One panel closes the underside of every drawer in our chest, whatever the drawer's height. Seven to a chest makes 10,500 a year.

It slides in from the rear. The two side grooves are 4.2 mm high, and their floors are 435 mm apart. The drawer front has a matching groove 5 mm deep. From the front's rear face it is 400 mm to the rear face of the drawer's back, a 12 mm board that the panel passes under. There is at least 20 mm free behind that.

Contents weigh up to 147 N, spread out. The clear width between the sides is 425 mm. Below the panel there's 18 mm before the next rail, and nothing may touch it. It must stay put when the drawer is pulled, and mustn't swell tight in its grooves.

Solid wood this wide would swell in its grooves, so the panel is plywood, 4 mm thick to slide in the 4.2 mm slots. The panel saw cuts it as a plain rectangle, with the face grain running from side to side.

It is 434.6 mm wide, 0.2 mm clear of each groove floor. The 409 mm length is 5 mm in the front groove, 400 mm to the rear of the back, and a 4 mm tail beyond it.

As a simple strip between the sides, it would sag about 12 mm under 147 N, which is still inside the 18 mm below. With the face grain from front to back, the same strip would be many times less stiff and sag past the 18 mm, so the panel mustn't be cut that way. The front groove and a rear fixing reduce that.

The fixing is one 3 mm screw up into the middle of the back board, through a 3.2 mm hole 10 mm from the rear edge. The hole is countersunk so the head stays flush underneath. Glue in the front groove holds the other end.

CAD program (FreeCAD, mm):

```python
"""Drawer bottom, from the middle of its lower front edge, which lies 5 mm ahead of the front's rear face."""

import FreeCAD as App
import Part
from FreeCAD import Vector

CASE_W = 1140
POST = 76
STILE_W = 38
FIT = 0.2
BACK_CLEAR = 3.2
BACK_HEAD = 6
INNER_X = CASE_W / 2 - POST
BAY_W = INNER_X - STILE_W / 2
BOX_L = 400
BOX_T = 12
BOTTOM_T = 4
BOTTOM_TAIL = 4
GROOVE_DEPTH = 5
SLIDE_T = 13
BOX_W = BAY_W - 2 * SLIDE_T

width = BOX_W - 2 * (BOX_T - GROOVE_DEPTH + FIT)
bottom = Part.makeBox(
    width,
    GROOVE_DEPTH + BOX_L + BOTTOM_TAIL,
    BOTTOM_T,
    Vector(-width / 2, 0, 0),
)

# 90 degree countersink, open at the underside
screw = Vector(0, GROOVE_DEPTH + BOX_L - BOX_T / 2, 0)
sink_depth = (BACK_HEAD - BACK_CLEAR) / 2
bottom = bottom.cut(Part.makeCylinder(BACK_CLEAR / 2, BOTTOM_T, screw))
bottom = bottom.cut(Part.makeCone(BACK_HEAD / 2, BACK_CLEAR / 2, sink_depth, screw))

result = bottom
Part.show(result)
```
